By hand, and sometimes with wet fingers, a user tightens the rail clamp of a balcony table with this grip. It turns an M6 hexagon flange bolt, whose flange bears on a flat steel arm 20 mm wide; that bearing face is the datum. Above it the flange is 14.2 mm across and 1.1 mm thick, and the hexagon is 10 mm across flats and ends at 6.6 mm. About 1.5 N m must reach the bolt, which then clamps with roughly 1,050 N, and none of that force may pass through the grip. Rain and sun reach it all season. Two go on each table, so 40,000 are needed a year.

Moulding the grip round the bolt's head locks it to the hexagon against turning. On a straight hexagon, though, with the flange below it, only the plastic's shrinkage would keep it from being pulled up off the head, and PA6 swells when wet. The plastic therefore fills a groove round the hexagon at half its height, 1 mm wide and 9.5 mm across at its bottom. A stock bolt has none, so I ask the bolt's designer for it, centred 3.85 mm above the bearing face and turned before the bolt is plated. The flange's face stays bare, so that the clamp is steel on steel. A hub flush with it would touch the arm too, in a ring from 14.2 to 19 mm across, and a little flash or swelling would put the plastic under load, where it creeps. The hub's face is therefore set back 0.3 mm from the flange's.

I choose PA6 for its toughness, in a black grade stabilised against sunlight, as plain PA6 turns brittle outdoors. At 32 mm across, 1.5 N m takes about 47 N at each side of the rim, and eight flutes help wet fingers. The grip starts 4 mm above the arm.

A solid disc would sink as it cools. It is therefore cored from below round a 19 mm hub, and a 2.4 mm dish in the raised crown thins the plastic above the bolt's head to 4.2 mm. The grip has 2° of draft. The mould parts at its lower edge, and the bolt stands in the core, its flange in a recess 0.3 mm deep.

CAD program (CadQuery, mm):

```python
"""Knob. Stands on the stud's flange, with its hub set back. The stud's head is moulded in with its flange bare, so that the clamp is steel on steel."""

from math import cos, radians, tan
import cadquery as cq

M6 = 6
TIP_CHAMFER = 0.6
HEX_AF = 10
FLANGE_D, FLANGE_T, STUD_HEAD_H = 14.2, 1.1, 6.6
GROOVE_D, GROOVE_W = 9.5, 1  # round the hexagon at half its height; the plastic fills it
STUD_L = 16
KNOB_D, GRIP_H, KNOB_WALL, KNOB_EDGE_R = 32, 8, 2, 1.5
HUB_D, HUB_H = 19, 4
HUB_BACK = 0.3  # from the flange's face, to keep the plastic off the arm
FLUTES, FLUTE_R, FLUTE_DEPTH = 8, 2.5, 1
CROWN_D, CROWN_H, CROWN_SLOPE = 26, 1.2, 30
DISH_D, DISH_DEPTH = 20, 2.4
POCKET_D, POCKET_R = 26, 1  # cored from below
DRAFT = 2


def make_stud():
    """Hexagon flange bolt DIN 6921 M6 x 16, with a groove turned round its hexagon."""
    head = cq.Workplane("XY").polygon(6, HEX_AF / cos(radians(30))).extrude(STUD_HEAD_H)
    groove_z = (FLANGE_T + STUD_HEAD_H - GROOVE_W) / 2
    groove = cq.Workplane("XY", origin=(0, 0, groove_z)).circle(HEX_AF).circle(GROOVE_D / 2).extrude(GROOVE_W)
    flange = cq.Workplane("XY").circle(FLANGE_D / 2).extrude(FLANGE_T)
    shank = cq.Workplane("XY").circle(M6 / 2).extrude(-STUD_L).faces("<Z").edges().chamfer(TIP_CHAMFER)
    return head.cut(groove).union(flange).union(shank)


top = HUB_H + GRIP_H
ceiling = top - KNOB_WALL
draft = tan(radians(DRAFT))
slope = tan(radians(CROWN_SLOPE))

knob = (
    cq.Workplane("XZ")
    .polyline(
        [
            (0, HUB_BACK),
            (HUB_D / 2, HUB_BACK),
            (HUB_D / 2 + (ceiling - HUB_BACK) * tan(radians(DRAFT / 2)), ceiling),
            (POCKET_D / 2 - (ceiling - HUB_H) * draft, ceiling),
            (POCKET_D / 2, HUB_H),
            (KNOB_D / 2, HUB_H),
            (KNOB_D / 2 - GRIP_H * draft, top),
            (CROWN_D / 2, top),
            (CROWN_D / 2 - CROWN_H * slope, top + CROWN_H),
            (DISH_D / 2, top + CROWN_H),
            (DISH_D / 2 - DISH_DEPTH * slope, top + CROWN_H - DISH_DEPTH),
            (0, top + CROWN_H - DISH_DEPTH),
        ]
    )
    .close()
    .revolve(360, (0, 0), (0, 1))
)

# upper rim of the grip, the second largest circle
knob = knob.edges("%CIRCLE").edges(cq.selectors.RadiusNthSelector(-2)).fillet(KNOB_EDGE_R)
# both corners of the pocket's ceiling
knob = knob.edges("%CIRCLE").filter(lambda e: abs(e.Center().z - ceiling) < 0.1).fillet(POCKET_R)

flute = cq.Solid.makeCone(FLUTE_R, FLUTE_R + GRIP_H * draft, GRIP_H)
flutes = (
    cq.Workplane("XY", origin=(0, 0, HUB_H))
    .polarArray(KNOB_D / 2 + FLUTE_R - FLUTE_DEPTH, 180 / FLUTES, 360, FLUTES)
    .eachpoint(lambda loc: flute.moved(loc), useLocalCoordinates=True)
)

result = knob.cut(flutes).cut(make_stud())
```
